Chains run inside a swinging arm that is open at the back, and hands and dust must be kept out. The arm has four round posts, 28 mm across with M6 threads, whose faces lie in one plane. Measured from the shoulder axis, two are at y = −135, 40 mm each side of the centreline, and two are on it at y = 151 and 401.

Side covers surround the opening. Their inner faces stand 123.5 mm from the centreline between y = −185 and −92, narrow to 60 mm at y = 582 and to 37 mm at y = 605, where they close. The finished arm is pushed onto the machine over a fixed sprocket of 158.5 mm diameter on the shoulder axis. Behind the posts' plane there are 10 mm to the next fixed sheet, which has a round opening of 166 mm on the shoulder axis and reaches at least 104 mm out from that axis on every side. The sprocket sits on a fixed neck of 138 mm diameter, which passes through the guard's plane. The annual number is 200.

All four posts share one plane, so a flat sheet closes the back without a single bend. It is laser-cut from 2 mm DC01, and its edges are brushed before painting. It carries no load beyond a knock, and the posts support it along its length.

The outline follows the covers with a 1 mm gap, so it drops in without filing and leaves no opening for a finger there. At the tail it ends level with them.

The round opening is 166 mm. That lets the arm go on over the 158.5 mm sprocket with the guard already mounted, with nearly 4 mm to spare all round. With a hole smaller than the sprocket, the guard would have to be split. Once the arm is on, the opening leaves a ring 14 mm wide round the neck. A finger could only come to it through the 8 mm slot between the guard and the fixed sheet, and the chains lie over 20 mm inside that slot, beyond a fingertip's reach. Dust does get in that way, so the guard alone misses that need. A felt ring, 170 mm inside, 200 mm outside and 8 mm thick, must be glued to the fixed sheet round its opening before the arm goes on. It fills the slot and wipes the guard's back as the arm swings.

Four 6.6 mm holes take M6 button-head screws. Sheet and heads together use 5.3 mm of the 10 mm behind the posts.

The part in CadQuery (millimetres):

```python
"""Back guard. The origin is on the shoulder axis, with y toward the arm's narrow end.
The posts' faces lie at z = 72, and behind them is toward smaller z."""

import cadquery as cq

CLEAR = {2: 2.4, 3: 3.4, 4: 4.5, 5: 5.5, 6: 6.6, 8: 9, 10: 11, 12: 13.5}
SHEET = 2
SNOUT_OPENING = 166
SKIN_REAR = 70
SKIN_START = -185
SKIN_KINK = -92
SKIN_TOP = 583
SKIN_END = 607
SKIN_WIDE = 125.5
SKIN_NARROW = 62
SKIN_TIP = 38
INSET = SHEET + 1
# The start is drawn lower by the inset, so that the guard's lower edge ends at SKIN_START.
SKIN = [
    (SKIN_WIDE, SKIN_START - INSET),
    (SKIN_WIDE, SKIN_KINK),
    (SKIN_NARROW, SKIN_TOP),
    (SKIN_TIP, SKIN_END),
]
GUARD_SCREWS = [(-40, -135), (40, -135), (0, 151), (0, 401)]


def both_sides(half):
    return [*half, *((-x, y) for x, y in half[::-1])]


guard = (
    cq.Workplane("XY", origin=(0, 0, SKIN_REAR))
    .polyline(both_sides(SKIN))
    .close()
    .offset2D(-INSET, "intersection")
    .extrude(SHEET)
    .faces(">Z")
    .workplane(origin=(0, 0, 0))
    .hole(SNOUT_OPENING)
    .pushPoints(GUARD_SCREWS)
    .hole(CLEAR[6])
)

result = guard
```
